- Task: carry a bought pneumatic gripper on the end of a robot's tool stem.
- Datum: the tool's axis.
- Stem: a round end 46 mm across with a 20 mm bore and four M5 threads at (±14, ±9), 8 mm of thread to be used.
- Gripper: a flat base of 68 × 60 mm. Four M5 × 25 screws come from its far side through a 14 mm foot, at (±26, ±20).
- The base must lie flat, with nothing standing up under it.
- Worst load: 20 N m of bending or twist from the payload.
- Workshop air, some oil. Yearly need: 400.

The gripper's screws stand 33 mm from the axis and the stem ends at 23, so the two can't be joined directly. A plain block bridges them. I mill it from 6061-T6, as light weight counts at the end of an arm.

The thickness follows from the screws. The gripper's M5 × 25 leave 11 mm for thread after the 14 mm foot, so 14 mm of plate holds them with 3 to spare, tapped through. The stem's M5 × 16 go in from the gripper's side, in counterbores 6 mm deep. Their heads lie 1 mm below the face, and 8 mm of screw reaches into the stem.

At 76 × 64 mm the plate frames the gripper's base by 4 and 2 mm. There are no pins: the screws' 0.25 mm of play stays until they are tight, so the hand is taught again after a gripper change.

CAD program (FreeCAD, mm):

```python
"""Gripper plate."""

import FreeCAD as App
import Part
from FreeCAD import Vector


def grid(xs, ys):
    return [(x, y) for x in xs for y in ys]


CLEARANCE = {2.5: 2.9, 3: 3.4, 4: 4.5, 5: 5.5, 6: 6.6, 8: 9}
COUNTERBORE = {3: 6, 4: 8, 5: 10, 6: 11, 8: 14}
GRIPPER_PLATE = (76, 64, 14)
GRIPPER_SCREWS, STEM_SCREWS = grid((-26, 26), (-20, 20)), grid((-14, 14), (-9, 9))


def drill(part, points, d, depth, sink=()):
    """Cuts like holes down from the top face of the plate."""
    top = GRIPPER_PLATE[2]
    tools = []
    for x, y in points:
        tool = Part.makeCylinder(d / 2, depth, Vector(x, y, top - depth))
        if sink:  # a counterbore's diameter and depth
            tool = tool.fuse(Part.makeCylinder(sink[0] / 2, sink[1], Vector(x, y, top - sink[1])))
        tools.append(tool)
    return part.cut(tools)


def slab(size, corner):
    length, width, height = size
    block = Part.makeBox(length, width, height, Vector(-length / 2, -width / 2, 0))
    upright = [e for e in block.Edges if e.BoundBox.ZLength > height / 2]
    return block.makeFillet(corner, upright)


plate = slab(GRIPPER_PLATE, 4)
plate = drill(plate, STEM_SCREWS, CLEARANCE[5], GRIPPER_PLATE[2], sink=(COUNTERBORE[5], 6))
plate = drill(plate, GRIPPER_SCREWS, 5, GRIPPER_PLATE[2])

result = plate.removeSplitter()
Part.show(result)
```
